A steered wheel of a serving robot hangs in a fork, and this part is the upright pivot between fork and base. Heights count from the fork's top face. The fork has a 20 mm pilot bore and four M5 threads on a 32 mm square. Two bearings, 25 mm bore, sit from 10 to 44 mm with a spacer between. A toothed pulley with a 6 mm keyway follows up to 63 mm, then an encoder ring up to 69 mm, and all of these must be clamped together. The fixed housing begins 6 mm above the fork. A 4 mm pin 28.5 mm from the axis limits the swing. A 5 mm motor cable must pass through the middle. It comes from a slip ring that stands on the pivot's top end at 78 mm, with a 13.9 mm spigot bonded 8 mm deep into the bore. The wheel puts on 350 N upward and 210 N sideways at the floor, 141 mm below; steering peaks at 6 N m. Yearly need: 75.

The pivot must be stiff, hollow and threaded, so I turn it from aluminium 7075, whose strength suits a fine thread on a thin wall. Bearing seat and thread come from one chucking, so they run true.

A 66 mm flange, 5 mm thick, sits on the fork with a 20 mm pilot. Its screws are countersunk, because the housing passes only 1 mm above. A 31 mm step carries the lower bearing at 10 mm. From there a plain 25 mm seat runs up to an M25 x 1.5 thread, where one nut clamps bearings, spacer, pulley and ring.

The 14 mm bore takes the slip ring's spigot and leaves room for the cable. At the lower seat the side load gives 210 N x 151 mm = 32 N m, or 23 MPa in the 25 mm section. A 6 x 14 mm keyway drives the pulley, and a 4 mm hole in the flange holds the stop pin.

The part in CadQuery (millimetres):

```python
"""Spindle. Its z counts from the floor, so the fork's top face is at z = 141."""

import cadquery as cq

PLATE_Z = 183  # underside
PLATE_T = 5
PLATE_TOP = PLATE_Z + PLATE_T
FORK_TOP = 141
FORK_SQUARE = 32  # bolt square
FORK_PILOT = 20
STEER_BEARING = (25, 47, 12, 32)  # 6005
STEER_SPACER = 10
HOUSING_LIP = 3
UPPER_SEAT = PLATE_TOP - HOUSING_LIP
LOWER_SEAT = UPPER_SEAT - 2 * STEER_BEARING[2] - STEER_SPACER
SPINDLE_FLANGE = (66, 5)  # diameter, thickness
SPINDLE_BORE = 14
SPINDLE_KEY = (6, 14, 3.5)  # DIN 6885
STOP_PIN_R = 28.5
PULLEY_Z = (192, 204)  # from, to
RING_T = 6  # encoder ring
SPINDLE_KEY_Z = PLATE_TOP + 8
SPINDLE_NUT_Z = PULLEY_Z[1] + RING_T
CLEAR = {3: 3.4, 4: 4.5, 5: 5.5, 6: 6.6, 8: 9}

SPINDLE = [(19.2, FORK_TOP - 2), (FORK_PILOT - 0.04, FORK_TOP - 1.6), (FORK_PILOT - 0.04, FORK_TOP), (SPINDLE_FLANGE[0], FORK_TOP), (SPINDLE_FLANGE[0], FORK_TOP + SPINDLE_FLANGE[1]),
           (31, FORK_TOP + SPINDLE_FLANGE[1]), (31, LOWER_SEAT), (25, LOWER_SEAT), (25, SPINDLE_NUT_Z + 8), (23, SPINDLE_NUT_Z + 9)]
SPINDLE_RELIEF = (22.6, SPINDLE_NUT_Z - 3.5, SPINDLE_NUT_Z - 0.5)


def rod(d, z0, z1, edge=0.5):
    """A plain turned outside with broken edges; a negative edge gives a bore with lead-ins."""
    return [(d - 2 * edge, z0), (d, z0 + abs(edge)), (d, z1 - abs(edge)), (d - 2 * edge, z1)]


flange = FORK_TOP + SPINDLE_FLANGE[1]
bore = rod(SPINDLE_BORE, SPINDLE[0][1], SPINDLE[-1][1], -0.5)
relief_d, relief_z0, relief_z1 = SPINDLE_RELIEF

relief = (
    cq.Workplane("XY", origin=(0, 0, relief_z0))
    .circle(relief_d)
    .circle(relief_d / 2)
    .extrude(relief_z1 - relief_z0)
)

# A sunk keyway along z, on the +x side.
keyway = (
    cq.Workplane("YZ", origin=(STEER_BEARING[0] / 2, 0, SPINDLE_KEY_Z))
    .slot2D(SPINDLE_KEY[1], SPINDLE_KEY[0], 90)
    .extrude(-SPINDLE_KEY[2])
)

spindle = (
    cq.Workplane("XZ")
    .polyline([(d / 2, z) for d, z in SPINDLE + bore[::-1]])
    .close()
    .revolve(360, (0, 0), (0, 1))
    .cut(relief)
    .cut(keyway)
    .copyWorkplane(cq.Workplane("XY", origin=(0, 0, flange)))
    .rarray(FORK_SQUARE, FORK_SQUARE, 2, 2)
    .cskHole(CLEAR[5], 2 * 1.12 * 5, 90)
    .pushPoints([(0, STOP_PIN_R)])
    .hole(4)
)

result = spindle
```
